- Keeps sand off the motor, belt and brake on a rover's wheel arm, and carries their cable socket.
- Datum: axle centre; y up, z outward from the wheel's middle.
- Arm plate: 68 mm wide, z 64 to 74, rounded at 34 mm radius below the axle, top at y 195. Edge ribs, 2.5 mm wide, rise to z 82 above y 7.
- M3 threads in the plate: x ±30.5 at y 0; x ±26.5 at y 90.
- Belt: 26 mm radius round the axle, z 77 to 83. It needs 1.5 mm of air.
- Motor: 43 mm across, centred at y 120.3, reaching z 116. Brake: 39 mm across on the axle, to z 107.
- Socket: 12.8 mm body, 14 mm deep, facing up at x 0, z 104, y 192.
- Load: knocks and cable pull only.
- 4 are needed each year.

A deep, closed shape with bosses inside, four times a year, is a job for powder printing in PA12. Milling it would waste a block, and a mould would never pay.

The shell has 2.2 mm walls, up to 3.1 mm where the face slopes, and follows the arm plate with 0.3 mm of play. It starts at z 68, so it laps 6 mm over the plate's edge and leaves sand only a narrow gap. Its outer face is at z 121, which leaves 2.8 mm behind the motor. Above the motor the face slopes back, since nothing there needs the depth.

Four 9 mm bosses reach down to the plate. Each is counterbored to leave 14 mm under the screw's head, so short M3 screws do. The upper pair fits between the ribs with 0.5 mm to spare. The lower pair is cut back to 27.5 mm radius, 1.5 mm clear of the belt.

A 17 mm boss on the sloping shoulder gives the socket a level seat and a 13 mm hole.

The part in CadQuery (millimetres):

```python
"""Drive cover."""

import math
import cadquery as cq

WHEEL_R = 145
CLEAR = {3: 3.4, 4: 4.5, 5: 5.5, 6: 6.6, 8: 9, 10: 10.1}
HEAD_TOP = 336
ARM_Y = 64
ARM_T = 10
ARM_W = 34
ARM_LIP = 4
ARM_FACE, ARM_HEIGHT = ARM_Y + ARM_T, HEAD_TOP - WHEEL_R + ARM_LIP
SHROUD_IN, SHROUD_OUT, SHROUD_WALL, SHROUD_KNEE, SHROUD_CABLE = 68, 121, 2.2, 161, 104
SHROUD_SCREWS, SHROUD_FOOT, BELT_GAP = [(side * x, y) for side in (-1, 1) for x, y in ((30.5, 0), (26.5, 90))], 14, 1.5  # the upper pair stands between the ribs
SHROUD_PLUG_D, SHROUD_PLUG_Y = 13, ARM_HEIGHT - 3
BELT_PITCH = 2
BELT_W = 6
LARGE_PULLEY = 80
BELT_Z = 80
BELT_BACK = 0.55


def pulley_radius(teeth):
    return teeth * BELT_PITCH / (2 * math.pi)


def belt_back():
    return pulley_radius(LARGE_PULLEY) + BELT_BACK


def form(inset):
    r, top, out = ARM_W + 0.3 + SHROUD_WALL - inset, ARM_HEIGHT + 0.3 + SHROUD_WALL - inset, SHROUD_OUT - inset
    profile = [(0, SHROUD_IN), (top, SHROUD_IN), (top, 86 - inset), (top - 12, 104 - inset), (SHROUD_KNEE - inset / 2, out), (0, out)]
    arm = cq.Workplane("YZ").workplane(offset=-r).polyline(profile).close().extrude(2 * r)
    return (
        cq.Workplane("XY", origin=(0, 0, SHROUD_IN))
        .circle(r)
        .extrude(out - SHROUD_IN)
        .union(arm)
        .edges(cq.selectors.BoxSelector((-2 * r, -2 * r, out - 0.01), (2 * r, SHROUD_KNEE - 5, out + 0.01)))
        .fillet(2.6 - inset)
    )


cover = form(0).cut(form(SHROUD_WALL))

arm_face = cq.Workplane("XY", origin=(0, 0, ARM_FACE))
outside = cq.Workplane("XY", origin=(0, 0, SHROUD_OUT))
cover = (
    cover.union(arm_face.pushPoints(SHROUD_SCREWS).circle(9 / 2).extrude(SHROUD_OUT - SHROUD_WALL - ARM_FACE))
    .cut(outside.pushPoints(SHROUD_SCREWS).circle(CLEAR[3] / 2).extrude(-SHROUD_OUT))
    .cut(outside.pushPoints(SHROUD_SCREWS).circle(6 / 2).extrude(-(SHROUD_OUT - ARM_FACE - SHROUD_FOOT)))
    .cut(arm_face.circle(belt_back() + BELT_GAP).extrude(BELT_Z + BELT_W / 2 + 2 - ARM_FACE))  # the lower bosses stand back from the belt
)

plug = cq.Workplane("XZ", origin=(0, SHROUD_PLUG_Y, SHROUD_CABLE))
cover = cover.union(plug.circle((SHROUD_PLUG_D + 4) / 2).extrude(20)).cut(plug.circle(SHROUD_PLUG_D / 2).extrude(40))

result = cover
```
